Side plate of a lift's fork carriage, one of two. Positions are from the floor, lowered, and from the mast's centre line.

- Two 20 mm fork tubes pass through: 218 mm up and 72 mm forward, and 455 mm up and 67 mm forward. Each pulls or pushes with about 1.1 kN, fore and aft.
- The load's back lies 20 mm ahead of the tubes' centres; stay behind it.
- Two rollers on M8 screws, 4 mm forward, guide the plate in a rail. They carry the load's couple, 294 Nm for each plate.
- Two cross tubes, 20 × 50 mm, join the plates, 6 mm behind the line.
- Below, it lands on a crosspiece 20 mm wide (flat over the middle 11 mm) with its top at 209 mm, centred on the line. At the top of its travel, 1,425 mm up, it meets the underside of another, at 1,965 mm and 6 mm further back, with up to 2.35 kN.
- 2,000 a year; dry, dusty.

One flat plate can hold tubes and rollers and also serve as the end stop. It is laser cut from 5 mm S355, welded to the cross tubes and powder coated.

The roller holes are 275 mm apart, at 237 and 512 mm, which keeps the roller force to 294 / 0.275 = 1.07 kN. The cross tubes sit at 275 and 473 mm, close to the rollers, so side loads go straight into them. An 8 mm hole vents each tube.

The rear part is a straight strip from 209 to 540 mm high. Its ends are the stops, and they cover the whole 11 mm flat of either crosspiece: 2,350 / (11 × 5) = 43 MPa. The front part widens to carry the fork tubes in 20.5 mm holes and ends 18 mm ahead of their centres, 2 mm behind the load.

The lower tube is 5 mm further forward than the upper one, so a square fork hangs with its tip 1.2° up.

CAD program (OpenSCAD, mm):

```openscad
// Carriage plate. Its foot and its top are the stops that meet the crosspieces.

$fn = 96;

PLATE = 5;
VENT = 8;  // in hollows that are welded shut
BEAM_H = 50;
CLOSE = 8.4;
RAIL_TOP = 2015;
TRACK = 50;
INNER_FRONT = 39;  // front of the rail that the rollers run in
TRACK_X = 4;
LIP = 4;
CARRIAGE_TRAVEL = 1425;
CROSS_X = [0, -6];
CROSS_Z = [184, RAIL_TOP - BEAM_H / 2];
UPRIGHT_X = 67;
UPRIGHT_T = 40;
FORK_TILT = 1.2;  // the tips point up, either way round, against the mast's bending under load
FORK_TUBES = [218, 455];
FORK_TUBE_HOLE = 20.5;
CARRIAGE_BACK = -18;
CARRIAGE_NOSE = 18;
CARRIAGE_ROLLERS = [237, 512];
CARRIAGE_TUBES = [275, 473];  // a tube next to each roller takes its side load
CARRIAGE_FOOT = CROSS_Z[0] + BEAM_H / 2;
CARRIAGE_STOP = CROSS_Z[1] - BEAM_H / 2 - CARRIAGE_TRAVEL;

// (x, z) of a point at height z on the fork, tilted about the upper tube
function fork(z) = [UPRIGHT_X, FORK_TUBES[1]]
                   + (z - FORK_TUBES[1]) * [-sin(FORK_TILT), cos(FORK_TILT)];

// An upright plate about y = 0, from its (x, z) corners and its [centres, diameter] holes.
module flat_plate(corners, holes = [], round_off = 2, thickness = PLATE) {
    rotate([90, 0, 0])
        linear_extrude(height = thickness, center = true)
            difference() {
                // rounds outer and inner corners alike
                offset(r = -round_off)
                    offset(r = 2 * round_off)
                        offset(delta = -round_off)
                            polygon(corners);
                for (hole = holes, centre = hole[0])
                    translate(centre)
                        circle(d = hole[1]);
            }
}

low = fork(FORK_TUBES[0]);
high = fork(FORK_TUBES[1]);
front = TRACK_X + TRACK / 2 - LIP;

flat_plate(
    [
        [CARRIAGE_BACK, CARRIAGE_FOOT],
        [front, CARRIAGE_FOOT],
        [UPRIGHT_X - UPRIGHT_T / 2, low[1] - 25],
        [low[0] + CARRIAGE_NOSE, low[1] - 25],
        [high[0] + CARRIAGE_NOSE, high[1] + 15],
        [INNER_FRONT, high[1] + 47],
        [front, CARRIAGE_STOP],
        [CARRIAGE_BACK, CARRIAGE_STOP]
    ],
    [
        [[low, high], FORK_TUBE_HOLE],
        [[for (z = CARRIAGE_ROLLERS) [TRACK_X, z]], CLOSE],
        [[for (z = CARRIAGE_TUBES) [CROSS_X[1], z]], VENT]
    ],
    4
);
```
